This part lets air into a muscle made from a latex balloon inside a braided sleeve.

The datum is the centre of the muscle's end bead, with x along the muscle and z outward.

- Balloon and braid, in single layers, add 0.6 mm a side where they are drawn over the part. The balloon is 10 mm across unstretched, so its mouth lies there in folds. Glued twine binds them into a bead 6.6 mm across.
- The part goes in through an eye of 5.6 mm, 1.7 mm ahead of the datum, before the sleeves are fitted.
- A hose, 3 mm outside and 2 mm inside, comes down along z.
- Behind, at x = −11.2 mm, is the centre of a round cup, 10.2 mm in diameter. The part must stand clear of it.
- It holds air at 1.9 bar without leaking. The balloon's mouth must not creep off.

Yearly need: 300.

Air arrives along z and leaves along x, so the part is an elbow. Its 3.2 mm shank carries a barb of 4.2 mm, which passes the eye bare. With the braid and the folded balloon on, it measures 5.9 mm or more and no longer passes. The barb's square back, 7.5 mm ahead of the datum, keeps the balloon's mouth from creeping off. Latex cement, brushed on the shank and inside the balloon's mouth before the balloon is drawn on, seals its folds.

The upright stands at x = −4.3 mm, between bead and cup. Level with the cup it is only 3.2 mm thick along x, which leaves 0.2 mm. It widens to 4.8 mm from 3 mm up, where the cup curves away. There the hose is bonded into a seat 3.1 mm across and 3.5 mm deep.

The bores are 1.5 and 1.6 mm, with walls of 0.8 mm or more. Powder printing in PA12 makes the crossing bores without a tool, barb upright so that its bore stays round. Printed nylon can leak through its pores, so each elbow is dipped in paint, and its bores are blown clear before the paint dries.

CAD program (CadQuery, mm):

```python
"""Inlet. An elbow: its barb lies in the balloon's mouth, and the hose is bonded into its top."""

import cadquery as cq

PLAY = 0.2
SHANK_D, SHANK_L, BARB_D, BARB_L, INLET_BORE, KNEE_X = 3.2, 7.5, 4.2, 2, 1.6, -4.3
HOSE_D, HOSE_SEAT_D, HOSE_SEAT_TOP, HOSE_SEAT_L = 3, 4.8, 7.5, 3.5  # 3 x 2 polyurethane, bonded into its seat

shank = (
    cq.Workplane("XY")
    .polyline([(KNEE_X, 0), (SHANK_L + BARB_L, 0), (SHANK_L + BARB_L, SHANK_D / 2), (SHANK_L, BARB_D / 2), (SHANK_L, SHANK_D / 2), (KNEE_X, SHANK_D / 2)])
    .close()
    .revolve(360, (0, 0, 0), (1, 0, 0))
)
knee = cq.Workplane("XY", origin=(KNEE_X, 0, -SHANK_D / 2 - PLAY)).box(SHANK_D, SHANK_D + PLAY, HOSE_SEAT_TOP, centered=(True, True, False))
hose_seat = cq.Workplane("XY", origin=(KNEE_X, 0, HOSE_SEAT_TOP)).circle(HOSE_SEAT_D / 2).extrude(-(HOSE_SEAT_L + 1))
bore = cq.Workplane("YZ", origin=(KNEE_X, 0, 0)).circle(INLET_BORE / 2 - PLAY / 4).extrude(SHANK_L + BARB_L - KNEE_X)

result = (
    shank.union(knee)
    .union(hose_seat)
    .faces(">Z")
    .workplane(origin=(KNEE_X, 0, HOSE_SEAT_TOP))
    .cboreHole(INLET_BORE, HOSE_D + PLAY / 2, HOSE_SEAT_L, HOSE_SEAT_TOP + INLET_BORE / 2 + PLAY / 2)
    .cut(bore)
)
```
